Both sides of a greenhouse robot have an opening for the battery, fuses and plugs. We need a door that keeps drips and mist out and comes off for service every few weeks.

Taking the opening's centre as datum: it is 456 mm long and 118 high, with 6 mm corners, in a flat side. Around it the frame has M4 threads 65 mm above and below the centre, at 210 and 70 mm to each side of the middle.

A sheet of closed-cell foam, 3 mm thick, goes between door and side and seals when squeezed to 2 mm. On one side the foam also holds the battery's tray in place.

The wheels' legs swing past, so nothing may stand more than 15 mm off the side. Hands will touch the edges. The door bears the foam's pressure and knocks. On the battery's side it also bears the battery, about 9.5 kg with its tray, which only the door keeps from sliding out when the robot brakes or leans sideways. 20 a year.

The opening is flat and the room outside is small, so the door is a flat sheet. It is laser-cut from 1.5 mm 5052, which stands damp air, and painted. With the squeezed foam it stands 3.5 mm off the side, before the screw heads.

It laps the opening by 12 mm all round, which makes it 480 x 142 mm. The eight screws pass through the middle of that lap. The foam therefore has 6 mm on each side of the screw line, and the heads pull straight down on the seal.

Along the door the screws are 140 mm apart. Between them the thin sheet must keep the foam pressed; whether it does so evenly is to be tested with water.

The battery presses on the door with at most about its own weight, 9.5 x 9.81 = 93 N, since the tyres grip no harder than that. The tray's lip spreads this over 228 mm of the door's length. Taken at mid-span between the two rows of screws, 130 mm apart, it gives 93 x 130 / 4 = 3020 N mm on a section of 228 x 1.5² / 6 = 85.5 mm³, or 35 MPa. 5052-H32 yields at about 160 MPa, so the door holds; it bows by about 1 mm.

The holes are 4.5 mm, so that all eight screws start easily. Corners have a 6 mm radius, and the edges are broken by 0.25 mm on both faces for the hands that lift the door off.

CAD program (CadQuery, mm):

```python
"""Side door.

x points out of the robot's side from its middle, y runs along the side, z is up from the floor.
The brief's datum, the opening's centre in the side's outer face, is at (171.5, 0, 169).
"""

import cadquery as cq

CLEAR = {2: 2.4, 2.5: 2.9, 3: 3.4, 4: 4.5, 5: 5.5, 6: 6.6}
EDGE_BREAK = 0.25  # on the cut edges that a hand meets, where a piece is too long to tumble
FRAME_X = 165
FRAME_T = 10
FRAME_Z0 = 98
FRAME_OUT = FRAME_X + FRAME_T / 2
BAR = 12
HATCH_Y, HATCH_Z = 228, (FRAME_Z0 + BAR, 228)  # the opening behind each door
COVER_T = 1.5
FOAM_SQUEEZED = 2
SIDES = (-1, 1)

DOOR_SCREWS = [(y, z + s * BAR / 2) for y in (-210, -70, 70, 210) for z, s in zip(HATCH_Z, SIDES)]

DOOR_X = FRAME_OUT + COVER_T
DOOR_FACE = DOOR_X + FOAM_SQUEEZED + COVER_T


def make_side_door():
    """Opens the way to the battery, the fuses and the plugs."""
    width = 2 * (HATCH_Y + BAR)
    height = HATCH_Z[1] - HATCH_Z[0] + 2 * BAR
    return (
        cq.Workplane("YZ", origin=(DOOR_FACE - COVER_T, 0, sum(HATCH_Z) / 2))
        .rect(width, height)
        .extrude(COVER_T)
        .edges("|X")
        .fillet(6)
        .faces("|X")
        .edges()
        .chamfer(EDGE_BREAK)
        .copyWorkplane(cq.Workplane("YZ", origin=(DOOR_FACE, 0, 0)))
        .pushPoints(DOOR_SCREWS)
        .hole(CLEAR[4])
    )


result = make_side_door()
```
